Inside a flooded thruster this piece holds the motor's fixed half and the shaft's bearings on the axis of a duct of 46 mm inside radius, against 57 N of thrust either way and 0.6 N m at the motor's peak (43 N and 0.45 N m rated). Measured upstream from the duct's outlet rim, in mm: the stator, 11 bore and 28 outside, lies at 24 to 41, with coil ends of 15 bore 2.5 beyond; two flanged bushes, 7 outside and 4 deep in their seats, have flanges bearing at 22.15 and 58; three M3 screws enter radially through the duct at 52, at 60°, 180° and 300°, in seats 46.6 from the axis and 6.1 wide; and a 40 mm nose cone joins at 58, with two 2.9 tapping screws 14 from the axis at ±90° and a 5.5 cable passing 11 from it at 0°. It works in sea water, and 1,200 are needed a year.

Hub, bearing tube and arms have to stay in line, so I make them one moulding. Polycarbonate is tough and does not corrode, and 1,200 a year justify the mould.

The tube is for bonding into the stator: 10.9 mm outside at the stator's upstream end and, for draft, 10.4 mm at its downstream end, so the glue fills 0.05 to 0.3 mm a side. A shoulder at 41 sets the stator square. Both bush seats are reamed in one line after moulding, because moulded bores would not align well enough. A 2.5 mm web closes the hub and clears the coil ends by 0.5 mm.

Three arms reach the duct. Each is 10 mm deep along the flow, 3.6 mm thick in the middle and 1.4 mm at its edges, so it blocks little water. At the peak, thrust puts 57 / 3 = 19 N on each. Over 26 mm, taken as a cantilever, that gives about 15 MPa, and the torque adds about 5 MPa at the same edge. The arms end in 6 mm wide feet, tapped for the radial screws.

The mould parts along the arms. Toward the nose cone the hub has a low spigot, two screw bosses and a hole for the cable.

The part in CadQuery (millimetres):

```python
"""Stator base. z = 0 at the duct's outlet rim and z points downstream, so the brief's distances are negative here; 0 degrees is +x."""

import cadquery as cq

THRUST_WASHER = (5, 10, 0.5)
EDGE_BREAK = 0.4
HUB_R, WALL = 20, 2.5
ARM_ANGLES, ARM_Z, ARM_H, ARM_T, ARM_EDGE = (60, 180, 300), -52, 10, 3.6, 1.4
ARM_END_R = 46.6
ARM_FOOT_R = 37
ARM_FOOT_W = 6
ARM_TAP = 7.5
ARM_DRAFT = 1
WEB_Z, BASE_END_Z, SPIGOT_R, SPIGOT_H = -44, -58, 18.7, 1.5
NOSE_SCREW_R = 14
NOSE_BOSS_D = 7.4
NOSE_PILOT = 2.5
LEAD_R, LEAD_HOLE = 11, 6.2
BUSH = (5, 7, 5, 11, 1)  # bore, outside, long, flange, its thickness
STATOR_BORE = 11
STATOR_Z = -41
BELL_TOP = -14.5
BELL_END = 6
END_PLAY = 0.15
THRUST_Z = BELL_TOP - BELL_END - THRUST_WASHER[2]
TUBE_TIP_Z = THRUST_Z - END_PLAY - BUSH[4]


def both_sides(half):
    """A symmetric outline from its +x half."""
    return [*half, *[(-x, y) for x, y in reversed(half)]]


SIDES = (1, -1)

inner, boss_end, tube = HUB_R - WALL, BASE_END_Z - SPIGOT_H, STATOR_BORE / 2 - 0.05
bore = BUSH[1] / 2
mouth = BUSH[1] / 2 + EDGE_BREAK
hub = [(bore, TUBE_TIP_Z - mouth + bore), (mouth, TUBE_TIP_Z), (tube - 0.28, TUBE_TIP_Z), (tube, STATOR_Z), (tube + 1.5, STATOR_Z), (tube + 1.5, WEB_Z, 0.6), (HUB_R - 0.2, WEB_Z), (HUB_R, ARM_Z),
       (HUB_R - 0.1, BASE_END_Z), (SPIGOT_R, BASE_END_Z), (SPIGOT_R - 0.1, boss_end), (inner, boss_end), (inner - 0.3, WEB_Z - WALL, 1),
       (tube + 0.5, WEB_Z - WALL, 1), (tube + 0.2, BASE_END_Z), (mouth, BASE_END_Z), (bore, BASE_END_Z + mouth - bore)]
profile = cq.Sketch().polygon([p[:2] for p in [*hub, hub[0]]])
for x, z, radius in [p for p in hub if len(p) > 2]:
    profile = profile.reset().vertices(cq.selectors.NearestToPointSelector((x, z, 0))).fillet(radius)
profile.reset()
base = cq.Workplane("XZ").placeSketch(profile).revolve(360, (0, 0, 0), (0, 1, 0))

arm = (
    cq.Workplane("YZ", origin=(inner + 1, 0, 0))
    .polyline(both_sides([(ARM_EDGE / 2, ARM_Z - ARM_H / 2), (ARM_T / 2, ARM_Z), (ARM_EDGE / 2, ARM_Z + ARM_H / 2)]))
    .close()
    .extrude(ARM_FOOT_R - inner)
)
foot = (
    cq.Workplane("XY", origin=((ARM_FOOT_R + ARM_END_R) / 2, 0, ARM_Z))
    .rect(ARM_END_R - ARM_FOOT_R, ARM_FOOT_W)
    .extrude(ARM_H / 2, both=True, taper=ARM_DRAFT)
)
tap = cq.Workplane("YZ", origin=(ARM_END_R, 0, ARM_Z)).circle(1.5).extrude(-ARM_TAP)  # M3
arm = arm.union(foot).cut(tap)
for angle in ARM_ANGLES:
    base = base.union(arm.rotate((0, 0, 0), (0, 0, 1), angle))

boss_h = WEB_Z - WALL - boss_end
places = [cq.Vector(0, side * NOSE_SCREW_R, boss_end) for side in SIDES]
for place in places:
    base = base.union(cq.Workplane(obj=cq.Solid.makeCone(NOSE_BOSS_D / 2, NOSE_BOSS_D / 2 + 0.2, boss_h, place)))
for place in places:
    base = base.cut(cq.Workplane(obj=cq.Solid.makeCone(NOSE_PILOT / 2, NOSE_PILOT / 2 - 0.25, boss_h, place)))

base = base.cut(cq.Workplane("XY", origin=(LEAD_R, 0, WEB_Z)).circle(LEAD_HOLE / 2).extrude(-WALL))

result = base
```
